- Joins the front and rear pinions of a sliding wall in a circuit-board rack, so that both ends of the wall travel alike.
- Measured from the shaft's middle, each end has a reamed 5 mm bearing bore from 84.7 to 88.7 mm, then a pinion whose socket runs from 89 to 99 mm. The pinion's plastic hub is 9 mm across.
- The two pinions must keep the same tooth phase. They are pushed on endwise after the shaft is in its bearings.
- Worst load: a 30 N push at one pinion's 7 mm pitch radius, resisted at the other. The wall must stay parallel within 1 mm, and gear and bearing play already use 0.4 mm or more of that.
- Turns by hand, a few times a shift, without lubrication.
- The rack is antistatic, so the shaft must conduct to its bearings.
- 20,000 a year.

Twist matters more than strength here, because any wind-up between the pinions lets the wall skew. The shaft is C45 steel, cut from drawn wire, which is already round and to size. Zinc plating protects it and still conducts to the bearings.

At 4.9 mm diameter it turns freely in the 5 mm bores. The torque is 30 x 7 = 210 N·mm, and over the 178 mm between the pinions the teeth shift by 210 x 178 / (79,000 x 56.6) x 7 = 0.06 mm. A 3 mm shaft would wind seven times as much, about 0.4 mm, and use up most or all of the remaining allowance.

Each end has two flats, 4 mm apart and 10 mm long. The flats at both ends lie in the same planes, which keeps the pinions in phase, and they leave about 2 mm of hub round the shaft. They stop 0.3 mm short of the bearings, so the shaft runs on its full round. The length is 198 mm, to the socket floors, and 0.5 mm chamfers lead the ends in.

The model, in OpenSCAD:

```openscad
// Cross shaft, along z from one end; its middle is at z = 99.

$fn = 96;

LINE_Y = 109;  // from the shaft's middle to the line from which STEP_Y counts
EDGE = 0.5;
FACE = 8;
HUB_L = 4;
SOCKET_FLOOR = 2;
SOCKET_L = FACE + HUB_L - SOCKET_FLOOR;
STEP_Y = -20;
SHAFT_D = 4.9;
SHAFT_AF = 4;
PINION_Y = LINE_Y + STEP_Y + HUB_L + FACE;
CROSS_SHAFT_L = 2 * (PINION_Y - SOCKET_FLOOR);
length = CROSS_SHAFT_L;
eps = 0.01;

module chamfered_rod(d, l, c) {
    r = d / 2;
    rotate_extrude()
        polygon([[0, 0], [r - c, 0], [r, c], [r, l - c], [r - c, l], [0, l]]);
}

difference() {
    chamfered_rod(SHAFT_D, length, EDGE);

    // flats at both ends
    for (z = [-eps, length - SOCKET_L], x = [-SHAFT_AF / 2 - SHAFT_D, SHAFT_AF / 2])
        translate([x, -SHAFT_D / 2, z])
            cube([SHAFT_D, SHAFT_D, SOCKET_L + eps]);
}
```
